At the free end of a laboratory machine's vacuum hose, users push on the hose from their own pump and pull it off again by hand. Both hoses are soft, with a 12.7 mm bore. The joining piece must stay in the machine's hose without a clip when the other is pulled off. It carries water and ethanol vapour at down to 1 mbar, and 1,500 are needed a year.

The two ends need different grips: one permanent, one for daily use. The machine's end has three sharp-backed crests of 14.3 mm at 7 mm pitch. The pump's end has a single crest of the same size, so the user's hose should let go first.

That end starts at 12 mm, smaller than the hose, and rises gently to the crest, so it can be pushed on by hand. Behind the crest a 12.5 mm waist lets the hose close in again. A 16 mm collar stops it, and a plain 13.5 mm neck between collar and barbs separates the two hoses.

Polypropylene withstands both vapours. The shape is fully round, so it is turned from bar with a straight 9 mm bore. The thinnest walls are 1.5 mm at the tip and 1.75 mm at the waist and the barbed end. The push-on force, expected at 30 to 60 N, is still to be tested.

The model, in FreeCAD:

```python
"""Coupler."""

import FreeCAD as App
import Part
from FreeCAD import Vector

BARB_ROOT = 13.3
BARB_D = 14.3
BARB_PITCH = 7
BARBS = 3
LINE_BORE = 9
COUPLER_L, COUPLER_NECK, COUPLER_COLLAR, COUPLER_WAIST, COUPLER_END = 44, (13.5, 12), (16, 16.5), (12.5, 26), (BARB_D, 12)


def turned(outline):
    """A body of revolution from its corners: (r, z)."""
    points = [Vector(r, 0, z) for r, z in outline]
    section = Part.Face(Part.makePolygon(points + points[:1]))
    return section.revolve(Vector(0, 0, 0), Vector(0, 0, 1), 360)


def barbs(z, way):
    """Outline of a tail for 12.7 mm hose, from its root at z to its tip."""
    root = BARB_ROOT / 2
    teeth = [p for k in range(BARBS) for p in ((root, 2.3 + k * BARB_PITCH), (BARB_D / 2, 3 + k * BARB_PITCH), (BARB_D / 2, 3.5 + k * BARB_PITCH), (root, 1 + (k + 1) * BARB_PITCH))]
    return [(r, z + way * s) for r, s in [(root, 0), *teeth, (root - 0.4, 3 + BARBS * BARB_PITCH)]]


def coupler_outline():
    (neck, a), (collar, b), (waist, c), (crest, tip) = COUPLER_NECK, COUPLER_COLLAR, COUPLER_WAIST, COUPLER_END
    return barbs(0, -1)[::-1] + [(d / 2, z) for d, z in ((neck, 0), (neck, a), (collar, a + 1.5), (collar, b), (waist, b), (waist, c), (crest, c + 1.5), (crest, c + 5), (tip, COUPLER_L))]


outline = coupler_outline()

result = turned([(LINE_BORE / 2, outline[0][1]), *outline, (LINE_BORE / 2, COUPLER_L)])
Part.show(result)
```
